This part closes the back of a vacuum oven's door, a folded shell, round the floating glass. From the door's centre in its back plane (x toward the lock, y up), the shell's inner faces lie at x = 212 and y = ±212, a hinge bar fills x = -212 to -200, and 3.5 mm tapping screws enter through the shell 8 mm ahead of the plane, at y = ±120 on the lock side and x = ±190 at top and bottom. It must clear the glass's 324 mm square carrier, a cam sweeping 24 mm round (174, 0), a keeper 36 mm high that reaches x = 209, 8 mm screw heads standing 3.1 mm off the hinge bar at y = -121, -105, 179 and 195, and air slots in the shell's top and bottom that start 14.8 mm ahead of the plane; the glass may reach an estimated 230 °C, and the yearly number is 300.

The cover sits beside hot glass, so it is bare stainless 304 with no paint to discolour. It is a 1 mm sheet with four flanges; three of them take the screws and tie the shell's edges together.

The flanges are 14 mm deep and end 0.8 mm short of the air slots. The outside keeps 0.4 mm of play to the shell and to the hinge bar, for paint and the scatter of folding.

The opening is 328 mm square, 2 mm a side round the carrier. On the lock side a gap 60 mm high runs from the opening right through the flange. It leaves 6 mm above and below the cam's sweep, and the keeper would otherwise stand only 1.6 mm from the flange.

Two notches in the hinge edge, 28 mm long and 5 mm deep, clear the pairs of screw heads by 2 mm at each end. Openings and pilot holes are laser cut before folding.

CAD program (FreeCAD, mm):

```python
"""Door liner. Closes the door's back round the glass carrier. Its y points down."""

import FreeCAD as App
import Part
from FreeCAD import Vector

SMALL_PILOT = 2.8
DOOR = 427
DOOR_T = 1.5
DOOR_PLAY = 0.4  # a side, round liner and stile, for the shell's paint and the scatter of brake and saw
LINER, LINER_T, LINER_DEEP, LINER_GAP = DOOR - 2 * (DOOR_T + DOOR_PLAY), 1, 14, 60  # the gap lets cam and keeper through
LINER_SCREW_IN, LINER_SCREWS = 8, [(0, -120), (0, 120), (90, -190), (90, 190), (270, -190), (270, 190)]  # from the door's back; side and place along it
CARRIER = 324
HINGE_LEVELS = (-150, 150)
LEAF_SCREWS = (28, 44)
STILE = (12, 18)  # a bar that carries the hinges' pull to the door's top and bottom
HINGE_BUSH_FLANGE = 1


def trough(across, along, bottom, top, radius):
    """A block of half sizes across (x) and along (y), its two bottom edges along y rounded."""
    block = Part.makeBox(2 * across, 2 * along, top - bottom, Vector(-across, -along, bottom))
    edges = [e for e in block.Edges
             if abs(e.CenterOfMass.z - bottom) < 1e-6 and abs(e.CenterOfMass.y) < 1e-6]
    return block.makeFillet(radius, edges)


def pan(width, height, deep, t):
    """A sheet with its outer face on z = 0 and four flanges folded to +z; the corners are relieved."""
    parts = []
    for across, along, turn in ((width / 2, height / 2, 0), (height / 2, width / 2, 90)):
        sheet = trough(across, along - 2 * t, 0, deep, 2 * t).cut(trough(across - t, along, t, deep + t, t))
        reach = along - t - 0.2
        flanges = [Part.makeBox(t, 2 * reach, deep - 2 * t - 0.5, Vector(x, -reach, 2 * t + 0.5))
                   for x in (-across, across - t)]
        parts += [p.rotated(Vector(0, 0, 0), Vector(0, 0, 1), turn) for p in [sheet] + flanges]
    return parts[0].multiFuse(parts[1:]).removeSplitter()


def opening(x, y, width, height, radius=0):
    """A cutter through the liner's whole depth, centred on (x, y), with rounded corners."""
    block = Part.makeBox(width, height, LINER_DEEP + 2 * LINER_T,
                         Vector(x - width / 2, y - height / 2, -LINER_T))
    if radius:
        uprights = [e for e in block.Edges if abs(e.CenterOfMass.z - LINER_DEEP / 2) < 1e-6]
        block = block.makeFillet(radius, uprights)
    return block


notch = LEAF_SCREWS[1] - LEAF_SCREWS[0] + 12
liner = pan(LINER - STILE[0], LINER, LINER_DEEP, LINER_T).translated(Vector(STILE[0] / 2, 0, 0))

cutters = [
    opening(0, 0, CARRIER + 4, CARRIER + 4, 12),
    opening(LINER / 2, 0, LINER, LINER_GAP),
]
for level in HINGE_LEVELS:  # the hinges' screws
    cutters.append(opening(STILE[0] - LINER / 2, -level - HINGE_BUSH_FLANGE - sum(LEAF_SCREWS) / 2, 10, notch, 2))

for side, u in LINER_SCREWS:
    hole = Part.makeCylinder(SMALL_PILOT / 2, DOOR_T + DOOR_PLAY + 2 * LINER_T,
                             Vector(DOOR / 2, u, LINER_SCREW_IN), Vector(-1, 0, 0))
    cutters.append(hole.rotated(Vector(0, 0, 0), Vector(0, 0, 1), side))

result = liner.cut(cutters).removeSplitter()
Part.show(result)
```
